Each pole of a transformer's terminal row shows its number on a small exchangeable plate, which this part provides. y runs outward from the core, z up from its top.
- It lies on a slope of 40°, from y 35, z 26.5 down to y 44.3, z 18.7.
- Poles are 13.2 mm apart, and neighbours carry the same plate.
- An opening in the slope, 8.4 mm wide, leads into a slot from y 37.4 to 41.5.
- On the slot's inner side is a ledge, 1 mm deep, with its underside at z 18.
- It is pushed in by hand from above, and prised off at its lower edge with a screwdriver.
- It must not feed a flame. Seven per transformer, 140,000 a year.

The plate is 12.2 × 12 mm and 1.4 mm thick. It covers the slope and leaves 1 mm to the next marker.

A clip under the plate needs some spring, so plate and clip are one injection moulding in flame-retardant PA6. The clip is a leg 8.1 mm wide, which passes the 8.4 mm opening, and 1 mm thick. Its barb stands 0.5 mm out and catches under the ledge with 0.25 mm of play.

To snap in, the leg bends by 0.45 mm over a free length of about 7.1 mm: 1.5 × 1 × 0.45 / 7.1² = 1.3% strain.

A second rib stands against the slot's outer side. It keeps the plate from creeping outward, which would free the barb. The 2 mm between rib and leg is the room into which the leg bends.

The barb's upper face slopes at 45°, from z 17.8 at the leg down to z 17.3 at the barb's tip, so that lifting the plate bends the leg free. With a face square to the pull, the marker would not prise off cleanly: the rib lets the plate move outward by only about 0.05 mm, so some 0.4 mm of the barb would stay caught and the marker could only be forced off, at the risk of its leg.

The part in CadQuery (millimetres):

```python
"""Marker. One on each pole."""

from math import cos, radians, sin, tan
import cadquery as cq

DRAFT = 0.5
SHOULDER_Z = 26.5
BOSS_Y = 35
MARKER_W, MARKER_L, MARKER_T, MARKER_ANGLE = 12.2, 12, 1.4, 40
CLIP_Y, CLIP_END, CLIP_Z, CLIP_W, BARB, SNAP_PLAY = 37.4, 41.5, 18, 8.1, 0.5, 0.2


def across(width, *points):
    """A side profile, drafted both ways from the pole's middle."""
    plane = cq.Plane.named("YZ")
    middle = cq.Wire.makePolygon([plane.toWorldCoords(p) for p in points], close=True)
    end = middle.offset2D(-width / 2 * tan(radians(DRAFT)), "intersection")[0]
    side = cq.Vector(width / 2, 0, 0)
    body = cq.Solid.makeLoft([end.translate(side * -1), middle, end.translate(side)], True)
    return cq.Workplane(obj=body)


def on_slope(y):
    return SHOULDER_Z - (y - BOSS_Y) * tan(radians(MARKER_ANGLE))


a = radians(MARKER_ANGLE)
top, low = cq.Vector(BOSS_Y + 0.1, on_slope(BOSS_Y + 0.1)), cq.Vector(cos(a), -sin(a)) * MARKER_L
face, y, rib = cq.Vector(sin(a), cos(a)) * MARKER_T, CLIP_Y + 0.05, CLIP_END - 0.05
marker = across(MARKER_W, top, top + low, top + low + face, top + face)
# A leg, whose barb slopes at 45 degrees on top so that it prises off, and a rib that keeps it engaged
marker = marker.union(
    across(CLIP_W, (y, on_slope(y) + 0.5), (y, CLIP_Z - SNAP_PLAY), (y - BARB, CLIP_Z - SNAP_PLAY - BARB),
           (y + 0.3, CLIP_Z - 2), (y + 1, CLIP_Z - 2), (y + 1, on_slope(y + 1) + 0.5))
).union(
    across(CLIP_W, (rib - 1, on_slope(rib - 1) + 0.5), (rib - 1, CLIP_Z + 1), (rib, CLIP_Z + 1), (rib, on_slope(rib) + 0.5))
)

result = marker
```
